Four hundred of these a year fix the upper end of a mesh adjuster to a machine's wall. The wall has a flat pad with two M8 threads on a level line, 35 mm apart. An upright M12 stud passes midway between them, its axis 14 mm from the pad. One nut bears on the part from below, through a washer 24 mm across, and another locks it from above; turning them raises or lowers the gearmotor that hangs on the stud. The peak load is 2.4 kN, up or down. Swarf and coolant are about, and the fitter works with spanners only.

The stud has to slide through while the nuts do the setting, so the hole is plain: 12.5 mm, which also forgives a slightly leaning stud.

The block is milled from C45 flat bar, 50 by 28 by 15 mm, and blackened. A depth of 28 mm puts the stud 14 mm from the pad and carries the whole 24 mm washer, with 2 mm to spare front and back. Both nut faces are flat and parallel.

Two 8.5 mm holes run through the depth, 17.5 mm either side of the stud, for long M8 bolts into the pad. They leave 7 mm of metal to the stud's hole, and 3.25 mm at the ends, above and below. The load's 14 mm offset makes 2.4 kN × 14 mm = 34 Nm. Over the 7.5 mm from bolt line to edge that is about 4.5 kN, shared by both bolts.

The model, in FreeCAD:

```python
"""Anchor block."""

import FreeCAD as App
import Part
from FreeCAD import Vector

ANCHOR = (50, 28, 15)
ANCHOR_HOLE_X = 17.5
ANCHOR_HOLE_D = 8.5
ANCHOR_BORE = 12.5

block = Part.makeBox(*ANCHOR, Vector(-ANCHOR[0] / 2, -ANCHOR[1] / 2, 0))
block = block.cut(Part.makeCylinder(ANCHOR_BORE / 2, ANCHOR[2]))
for side in (1, -1):
    start = Vector(side * ANCHOR_HOLE_X, -ANCHOR[1] / 2, ANCHOR[2] / 2)
    block = block.cut(Part.makeCylinder(ANCHOR_HOLE_D / 2, ANCHOR[1], start, Vector(0, 1, 0)))

result = block
Part.show(result)
```
